Inside a robot's pedestal the main cable harness rises exactly on the turning axis and twists as the robot turns. It has to be held just below the point where it starts to twist. Datum: the turning axis and the upper face of the pedestal's floor plate.

- A bought P-clip grips the harness 124 mm above the plate. Its flat strap lies 14.5 mm ahead of the axis, and its M8 screw 28 mm to one side.
- The clip's screw must be driven from a window in the pedestal's rear wall.
- The floor plate is 9.5 mm steel and may be tapped anywhere. It is fitted from below with this part already on it, through an opening 310 by 280 mm.
- Side pull of the harness: up to 50 N.
- Dry, purged air; cables lie against the part.
- 400 a year.

The clip needs one upright face, square to the line of sight from the rear window, and a foot to stand on. That is an L of sheet: laser-cut, bent once, with no tooling.

With 50 N at 124 mm the bend sees 6.2 N m. In 4.76 mm sheet, 48 mm wide, that is 6,200 / 181 = 34 MPa. Thinner sheet would be strong enough, but the M8 thread for the clip is cut straight into the upright and needs the thickness. It also spares a nut that nobody could hold from the window.

The upright is 138 mm high, so 10 mm of metal stays above the thread. The foot runs 42 mm forward, away from the harness, and has two 6.6 mm holes 28 mm apart for M6 screws into the floor plate. Stainless 304 needs no paint that could flake among the connectors. The inside of the bend has a radius of one sheet thickness.

Square edges and corners would chafe the cables that lie against the part. So the four free corners have a radius of 5 mm in the laser's outline, and the edges all round that outline are rounded to 0.5 mm, by brushing the flat blank before it is bent. The holes are filled by their screws, and are only deburred.

The model, in build123d:

```python
"""Trunk bracket. Holds the harness on the turning axis; the clip's screw faces the pedestal's window.

X points forward and Z up. The origin lies on the floor plate's upper face, under the clip's screw: 14.5 mm ahead of the turning axis and 28 mm to its +Y side.
"""

import math
from collections import namedtuple
from build123d import *

PITCH = {3: 0.5, 4: 0.7, 5: 0.8, 6: 1, 8: 1.25, 10: 1.5, 12: 1.75, 16: 2, 20: 2.5}
CLEARANCE = {3: 3.4, 4: 4.5, 5: 5.5, 6: 6.6, 8: 9, 10: 11, 12: 13.5, 16: 17.5, 20: 22}
DRILL_POINT = 140
X = Vector(1, 0, 0)
Z = Vector(0, 0, 1)
Holes = namedtuple("Holes", "spots along d depth thread pitch length seat_d seat_depth reamed", defaults=(0, 0, 0, 0, 0, False))


def sin(angle):
    return math.sin(math.radians(angle))


def cos(angle):
    return math.cos(math.radians(angle))


def tapped(spots, along, m, length, pitch=None, depth=None):
    """Threads of the given length, drilled three pitches deeper."""
    pitch = pitch or PITCH[m]
    return Holes([Vector(s) for s in spots], along, round(m - pitch + 0.01, 1), depth or length + 3 * pitch, m, pitch, length)


def side(y):
    return Plane.XZ.offset(-y)


CLIPS, CLIP_X = {"Trunk clip": 23, "Arm clip": 17, "Hose clip": 23}, 28  # bores, and how far each lies from its screw
PEDESTAL_FLOOR = 18
TRUNK_CLIP_Z, TRUNK_BRACKET_X, TRUNK_FEET = 140, CLIPS["Trunk clip"] / 2 + 3, [(48, 14), (48, 42)]
THICK_SHEET = 4.76


def rounded(corners, inset=0):
    """The face inside corners (u, v, radius), listed anticlockwise, drawn in by inset."""
    points, arcs = [Vector(c[0], c[1]) for c in corners], []
    for k, corner in enumerate(corners):
        come, go = (points[k] - points[k - 1]).normalized(), (points[(k + 1) % len(points)] - points[k]).normalized()
        turn = math.atan2(come.cross(go).Z, come.dot(go))
        inward = Z.cross(come + go).normalized()
        tip = points[k] + inward * (inset / math.cos(turn / 2))
        radius = max(corner[2] - math.copysign(1, turn) * inset, 3 if inset else 0) if len(corner) > 2 and corner[2] else 0
        reach = radius * abs(math.tan(turn / 2))
        arcs.append((tip - come * reach, tip + inward * math.copysign(radius / math.cos(turn / 2) - radius, turn), tip + go * reach))
    return joined(arcs)


def joined(arcs):
    edges = []
    for (start, middle, end), following in zip(arcs, arcs[1:] + arcs[:1]):
        if (end - start).length > 1e-4:
            edges.append(Edge.make_three_point_arc(start, middle, end))
        if (following[0] - end).length > 1e-4:
            edges.append(Edge.make_line(end, following[0]))
    return Face(Wire(edges))


def broken(profile):
    """A profile's points (r, z); a third number chamfers that corner."""
    points = []
    for k, (r, z, *chamfer_size) in enumerate(profile):
        if not chamfer_size:
            points.append((r, z))
            continue
        for other in (profile[k - 1], profile[(k + 1) % len(profile)]):
            share = chamfer_size[0] / math.dist((r, z), other[:2])
            points.append((r + (other[0] - r) * share, z + (other[1] - z) * share))
    return points


def half_section(profile):
    return Face(Wire.make_polygon([(r, 0, z) for r, z in broken(profile)]))


def spun(profile):
    return Solid.revolve(half_section(profile), 360, Axis.Z)


def drill(patterns):
    """Cuts hole patterns into the part that is being built. Threads are plain, at their major diameter."""
    for h in patterns.values():
        steps = [(h.seat_d / 2, h.seat_depth)] * bool(h.seat_d) + [(h.thread / 2, h.length)] * bool(h.thread) + [(h.d / 2, h.depth)] * bool(h.d)
        profile, top = [(0, -0.5)], -0.5
        for radius, bottom in steps:
            profile += [(radius, top), (radius, bottom)]
            top = bottom
        cutter = spun(profile + [(0, h.depth + h.d / 2 * cos(DRILL_POINT / 2) / sin(DRILL_POINT / 2))])
        add([Plane(spot, z_dir=h.along) * cutter for spot in h.spots], mode=Mode.SUBTRACT)


HATCH_TOP = PEDESTAL_FLOOR - 2
BRACKET_FOOT, BRACKET_HALF, BRACKET_HEIGHT = 42, 24, TRUNK_CLIP_Z - HATCH_TOP + 14
TRUNK_BRACKET_HOLES = {"clip": tapped([(0, 0, TRUNK_CLIP_Z - HATCH_TOP)], X, 8, THICK_SHEET + 2.5)}
TRUNK_BRACKET_FEET = [(x - TRUNK_BRACKET_X, y - CLIP_X) for x, y in TRUNK_FEET]
CORNER_R, EDGE_R = 5, 0.5  # cables lie against the part

t = THICK_SHEET
with BuildPart() as bracket:
    extrude(side(0) * rounded([(0, 0, 2 * t), (BRACKET_FOOT, 0), (BRACKET_FOOT, t), (t, t, t), (t, BRACKET_HEIGHT), (0, BRACKET_HEIGHT)]), BRACKET_HALF, both=True)
    fillet([edge for edge in bracket.edges() if abs(edge.length - t) < 0.01], CORNER_R)  # only the free corners are as long as the sheet is thick
    fillet(bracket.edges().filter_by(Axis.Y).group_by(Axis.Z)[-1], EDGE_R)  # from the two top edges it runs on round the whole outline
    with BuildSketch():
        with Locations(TRUNK_BRACKET_FEET):
            Circle(CLEARANCE[6] / 2)
    extrude(amount=t, mode=Mode.SUBTRACT)
    drill(TRUNK_BRACKET_HOLES)

result = bracket.part
```
